We need the closing element for a quarter-turn seacock, 4,000 a year. Take its centre as datum.

Two soft seats, one at each end of the flow axis, have spherical faces of 16.5 mm radius and touch between 10.3 and 12 mm from that axis. Open, the passage must be 19 mm clear. Shut, an unbroken surface must cover both seats, and 27.6 bar must be free to push the part along the flow into the far seat.

The stem comes in at right angles to the flow. Its tang is 4.88 mm thick and 14 mm wide, and its tip is 12.2 mm from the centre; the stem's collar begins at 16.8 mm. Torque is up to 15.3 N m, from 150 N at the end of a 102 mm lever. The part is lowered onto the tang through a 35 mm mouth. It sits in sea water, sometimes for a season without moving.

The seats fix a 33 mm sphere, so the work lies in the bore and the slot.

The slot crosses the bore at right angles. When shut it lies along the flow, and the ball can slide on the tang toward the far seat. It is 5 mm wide, 0.12 mm more than the tang. Its floor is 12 mm from the centre, 0.2 mm clear of the tang's tip. At that depth its ends leave the sphere 12 mm from the flow axis, at the outer edge of the seats' band.

The 19 mm bore ends in flats 26 mm apart. With their rounded rims they reach 10.24 mm radius, just inside the seat's lip at 10.3 mm. The bore's corners are broken by 0.4 mm, but it is the outer rim of the flats that crosses the seats at each turn. Left sharp, it would be an edge of 142 degrees and would scrape them, so it is rounded to 0.3 mm radius before plating.

The ball is solid C360 brass: turned, bored, slotted, polished, then plated with nickel and chrome. Brass can lose zinc in sea water, so a worn or scratched plating is its weak point.

The part in CadQuery (millimetres):

```python
"""Ball."""

import math

import cadquery as cq

BREAK = 0.4  # chamfer on machined edges
PORT_D = 19
BALL_D = 33
BALL_LENGTH = 26
RIM_ROUND = 0.3  # radius on the flats' outer rims, which cross the seats at each turn
SLOT_W, SLOT_FLOOR = 5, 12  # shut, the slot's ends stay outside the seats' faces

r, end = PORT_D / 2, BALL_LENGTH / 2
flat_r = math.sqrt((BALL_D / 2 - RIM_ROUND) ** 2 - (end - RIM_ROUND) ** 2)  # outer radius of the flat ends
scale = BALL_D / (BALL_D - 2 * RIM_ROUND)
rim_r, rim_z = flat_r * scale, (end - RIM_ROUND) * scale  # where the rounding meets the sphere

ball = (
    cq.Workplane("XZ")
    .moveTo(r, BREAK - end)
    .lineTo(r + BREAK, -end)
    .lineTo(flat_r, -end)
    .tangentArcPoint((rim_r, -rim_z), relative=False)
    .threePointArc((BALL_D / 2, 0), (rim_r, rim_z))
    .tangentArcPoint((flat_r, end), relative=False)
    .lineTo(r + BREAK, end)
    .lineTo(r, end - BREAK)
    .close()
    .revolve(360, (0, 0, 0), (0, 1, 0))
)

# The slot lies across the bore, so that the shut ball can float into its seat
slot = (
    cq.Workplane("XY")
    .box(BALL_D, BALL_D, SLOT_W, centered=(True, False, True))
    .translate((0, -SLOT_FLOOR - BALL_D, 0))
)

result = ball.cut(slot)
```
